- Carries the battery of a driverless transport vehicle and closes the belly below it. 40 a year.
- Datum: centre of the battery bay. Two frame beams have their inner faces at x = ±454 mm, two bulkheads at y = ±254 mm. All are welded steel plate.
- The battery is 600 × 420 mm and weighs 62 kg. Its base lies 68 mm above the ground; nothing may hang below 50 mm.
- Two hold-down straps are each fixed by two M8 screws, at x = ±328, y = ±130. There is no access from below for a spanner.
- Eight steel stops round the battery are welded to the top face.
- Dry halls, small floor shocks.

The bay is closed on four sides by steel plate, so a flat plate welded in all round needs no flanges. I laser cut it from S235. The bay measures 908 × 508 mm, but a plate of that exact size has no gap: if the welded frame is even slightly narrow, it won't go in. So the plate is 906 × 506 mm, which leaves a root gap of 1 mm on each side that the weld fills. The corners have a 12 mm radius, which leaves a small opening where beam and bulkhead meet.

Strength asks for little: 608 N spread over the 508 mm span bends it with 39 N m, or 4 MPa in 8 mm plate. The strap screws set the thickness. With no access from below they need threads in the plate, and 8 mm gives M8 one full diameter. The underside then lies 60 mm above the ground.

The four holes are cut small and tapped after welding, so spatter and heat don't spoil the threads. The plate is painted together with the frame.

CAD program (build123d, mm):

```python
"""Battery floor."""

from functools import cache
from build123d import *

STRIP = 8
WEB = 12


def grid(dx, dy, x=0, y=0):
    """The corners of a rectangle about (x, y); two points if dx or dy is 0."""
    return list(dict.fromkeys((x + i * dx / 2, y + j * dy / 2) for j in (-1, 1) for i in (-1, 1)))


BEAM_X = 460
CENTRE_BULKHEAD_Y = 260
BAY_X = BEAM_X - WEB / 2
ROOT_GAP = 1  # at each side of the plate; the weld fills it
STRAP_Y = (-130, 130)
STRAP_SCREW_X = 328
CUT = Mode.SUBTRACT


def holes(d, points):
    """Round holes in the sketch."""
    with Locations(*points):
        Circle(d / 2, mode=CUT)


STRAP_THREADS = [p for y in STRAP_Y for p in grid(2 * STRAP_SCREW_X, 0, 0, y)]


@cache
def make_battery_floor():
    with BuildPart() as floor:
        with BuildSketch():
            RectangleRounded(2 * (BAY_X - ROOT_GAP), 2 * (CENTRE_BULKHEAD_Y - WEB / 2 - ROOT_GAP), 12)
            holes(8, STRAP_THREADS)
        extrude(amount=STRIP)
    return floor.part


result = make_battery_floor()
```
